The thumb piece for the control sticks of a toy transmitter. Heights count from the stick's pivot, along the stick, in mm.

- It fits over a plastic lever pin, 3.0 across, that ends at 20. The pin has a 1.1 hole, 6 deep, in its end for a 1.4 x 6 tapping screw (head 2.7 across, 1.16 high).
- Below it sits a loose dust dome, whose flat hub, 5.6 across, stands on a shoulder of the lever at 9.3 and ends at 13. The grip must hold this dome down firmly.
- The stick tilts 25° on each of two axes, also both at once. The case's rim round it is 13.4 in radius and stands 13.1 above the pivot.
- The thumb must not slip, and must not feel the screw.
- Top no higher than 25.
- 200,000 a year.

Everything is round about the stick, so the grip is a turned shape, moulded in ABS and parted at its widest ring.

A slim neck, 5.8 mm across, stands on the dome's hub and flares to a 9.5 mm knob near the top. The slim lower part keeps it clear of the case's rim when the stick is in a corner.

The bore is 3.1 mm and ends 0.3 mm above the lever's pin. So the screw pulls the grip down on the dome, not on the pin, and clamps both. The screw bears on a 1.5 mm web and has 4.2 mm in the lever.

Its head lies in a hollow 2.5 mm deep, 1.34 mm below the rim. Eight small teeth, 0.5 mm high, stand round the rim for the thumb. With them the grip ends at 24.8 mm, still under 25.

The hollow is this deep so that the thumb doesn't feel the screw. At 1.2 mm deep, the head would be only 0.04 mm below the rim, and with a mouth 5.5 mm wide the soft pad of the thumb would sink in that far. So the rim stands at 24.3, the screw's seat at 21.8, and the mouth is 4.2 mm wide. Skin that bulges into it at 45° from the edge sinks 2.1 x tan 22.5° = 0.87 mm, which leaves 0.47 mm above the head.

CAD program (FreeCAD, mm):

```python
"""Stick grip. Its foot lies on z = 0, the top of the dome's hub, 13 above the stick's pivot. It has teeth for the thumb; a screw in its top draws it and the dome down on the lever."""

import math
import FreeCAD as App
import Part
from FreeCAD import Vector

DRAFT = 0.7
SLOPE = math.tan(math.radians(DRAFT))
CLEAR = 1.6
DOME_R = 13
STICK_TOP = 24.3
STICK_KNOB = 9.5
STICK_SPIGOT = 3
STICK_POST_TOP = 20
GRIP_FLOOR = STICK_TOP - 2.5  # the screw's seat, deep enough to keep the head from the thumb

bore, neck, knob, high = STICK_SPIGOT / 2 + 0.05, STICK_SPIGOT / 2 + 1.4, STICK_KNOB / 2, STICK_TOP - DOME_R
floor, roof = GRIP_FLOOR - DOME_R, STICK_POST_TOP - DOME_R + 0.3
points = [(bore + 0.35, 0), (neck, 0), (neck + 0.2, high - 5), (knob, high - 2), (knob, high - 1.2), (knob - 0.8, high), (knob - 2.65, high), (knob - 2.7, floor), (CLEAR / 2, floor),
          (CLEAR / 2, roof), (bore, roof), (bore + roof * SLOPE, 0.3)]
profile = Part.Face(Part.makePolygon([Vector(x, 0, z) for x, z in points + points[:1]]))
grip = profile.revolve(Vector(0, 0, 0), Vector(0, 0, 1), 360)

teeth = []
for i in range(8):
    angle = math.radians(i * 45)
    foot = Vector((knob - 1.4) * math.cos(angle), (knob - 1.4) * math.sin(angle), high)
    teeth.append(Part.makeCone(0.5, 0.3, 0.5, foot))
grip = grip.multiFuse(teeth).removeSplitter()

result = grip
Part.show(result)
```
